Decorative covers on a teaching robot arm are held by magnets. This piece carries two magnets on a leg of the arm's sheet-metal brackets.

The leg is 2 mm thick and 25 mm wide, narrowed to 22 mm over a length of 5.7 mm. Take its outer face as datum.

- Hold two magnets, 4 mm across and 1.5 mm thick, 12.7 mm apart, with their faces 4.8 mm outside the leg.
- Go on by hand and stay on when a cover is pulled off.
- Not slide along the leg.
- Let a flat lead, 5.5 × 1.3 mm, pass between it and the leg.
- Stay put on bare legs too, since many arms never get covers.

Each arm has eleven, so 4,400 are needed a year. Use is indoors.

At 4,400 a year a small mould pays, and ABS is springy enough for a snap fit. The clip is a bridge over the narrowed part of the leg. It is 5.4 mm long in a 5.7 mm waist, whose ends stop it from sliding.

Barbs behind the leg stand 21 mm apart, so each arm spreads 0.5 mm on its way over the 22 mm width. The arms are too short to bend, and the roof flexes instead: with 5.8 mm of lever and a roof about 20 mm long and 2.6 mm thick, the strain is about 1%, and more beside the magnet pockets. Behind the leg the barbs have 0.3 mm of play, so they drop in while still spread. The arms pinch the edges by 0.1 mm a side, which stops rattle.

The roof clears the leg by 2.2 mm for the lead. The 1.5 mm pockets leave 1.1 mm beneath the magnets and need one slide in the mould. They are 0.1 mm wider than the magnets, which must be glued in, or a cover would pull them out.

The part in CadQuery (millimetres):

```python
"""Magnet clip. A bridge over the waist of a bracket's leg, whose outer face is y = 0; a lead can pass under it."""

import cadquery as cq

SHEET = 2
WAIST = 22
EDGE_BREAK = 0.3
CLIP_H = 5.4
CLIP_STAND = 4.8
CLIP_GAP = 2.2
CLIP_WALL = 1.5
CLIP_FLAT = 19
CLIP_FOOT, CLIP_BARB, CLIP_HOOK, CLIP_LEAD_IN, CLIP_PINCH = 1.2, 0.4, 1.8, 0.4, 0.1
CLIP_PLAY = 0.3  # behind the barbs, so that they drop in while the arms are still spread, and along the leg's waist
MAGNET_D, MAGNET_SPAN = 4, 12.7
MAGNET_T, MAGNET_PLAY = 1.5, 0.1

inner, under = WAIST / 2 - CLIP_PINCH, -SHEET - CLIP_PLAY
outer, foot = inner + CLIP_WALL, WAIST / 2 - CLIP_FOOT

clip = (
    cq.Workplane("XY")
    .moveTo(0, CLIP_STAND)
    .lineTo(CLIP_FLAT / 2, CLIP_STAND)
    .tangentArcPoint((outer, CLIP_STAND - outer + CLIP_FLAT / 2), relative=False)
    .lineTo(outer, under - CLIP_HOOK)
    .lineTo(inner + CLIP_LEAD_IN, under - CLIP_HOOK)
    .lineTo(inner - CLIP_BARB, under - EDGE_BREAK)
    .lineTo(inner - CLIP_BARB, under)
    .lineTo(inner, under)
    .lineTo(inner, 0)
    .lineTo(foot, 0)
    .lineTo(foot - 1, CLIP_GAP)
    .lineTo(0, CLIP_GAP)
    .close()
    .extrude(CLIP_H / 2, both=True)
    .mirror("YZ", union=True)
)

magnets = (
    cq.Workplane("XZ", origin=(0, CLIP_STAND, 0))
    .pushPoints([(-MAGNET_SPAN / 2, 0), (MAGNET_SPAN / 2, 0)])
    .circle((MAGNET_D + MAGNET_PLAY) / 2)
    .extrude(MAGNET_T)
)

result = clip.cut(magnets)
```
